- Yearly need: 40. It closes both sides and the back of a small clean-room housing.
- Datum: the housing's axis; x right, y to the rear, z up from the base plate.
- Side walls inside: faces at x ±58.1, with M3 threads at y 40, z 12 and 64 on both sides.
- Top plate: underside at z 132, edges at x ±58 and y 65, rear corners 7 mm in radius. The cover must lift off upward past it.
- Chuck disc: 184 mm across, centred on the axis, underside at z 148. It is unscrewed before the cover is lifted off.
- Lift arms stick out on both sides, 8 mm thick, centred on y 0, and move up and down. The cover must stay clear of them.
- Front covers end at y 4.5 below the arms.
- The base plate ends at y 72.
- Wiped with alcohol; only handling loads.

One U of sheet covers three sides with no seam at the back. It is 304 stainless, 0.91 mm thick, laser-cut and bent twice through 90°.

Its inside has to pass the top plate, so the outer faces are at x ±59 and y 66. That leaves 0.09 mm a side, a close guide for a sheet that can spring open a little. The bends are 7 mm in radius outside and 6.1 mm inside, which clears the plate's 7 mm corners.

Both front edges stop at y 4.8. They stand 0.8 mm behind the lift arms and leave a 0.3 mm seam to the front covers. Because the edges are straight from top to bottom, the cover needs no slots and slides up behind the arms. The chuck disc has to come off first: it overhangs the whole cover and would stop it after 16.3 mm.

It is 131.4 mm high, 0.3 mm short at each end. Four 3.4 mm holes, two a side, take the M3 screws.

CAD program (CadQuery, mm):

```python
"""Rear cover. A U, from one lift arm's slot round to the other's."""

import cadquery as cq

SHEET = 0.91
SEAM = 0.3  # between a cover and what it meets
CLEAR = {2: 2.4, 2.5: 2.9, 3: 3.4, 4: 4.5, 5: 5.5, 6: 6.6, 8: 9}
CASE_X = 59
CASE_BACK = 66
CASE_H = 132
BACK_R = 7
FRONT_SCREW_Z = 64
COVER_SCREW_Z = (12, FRONT_SCREW_Z)
REAR_SCREW_Y = 40
ARM_T = 8
ARM_SLOT = ARM_T / 2 + 0.8


def block(half_width, back, radius):
    """A block from the arm slots to the back, with its back corners rounded."""
    return (
        cq.Workplane("XY", origin=(0, ARM_SLOT, SEAM))
        .box(2 * half_width, back - ARM_SLOT, CASE_H - 2 * SEAM, centered=(True, False, False))
        .edges("|Z and >Y")
        .fillet(radius)
    )


cover = block(CASE_X, CASE_BACK, BACK_R).cut(
    block(CASE_X - SHEET, CASE_BACK - SHEET, BACK_R - SHEET)
)

screws = (
    cq.Workplane("YZ")
    .pushPoints([(REAR_SCREW_Y, z) for z in COVER_SCREW_Z])
    .circle(CLEAR[3] / 2)
    .extrude(CASE_X + 1, both=True)
)

result = cover.cut(screws)
```
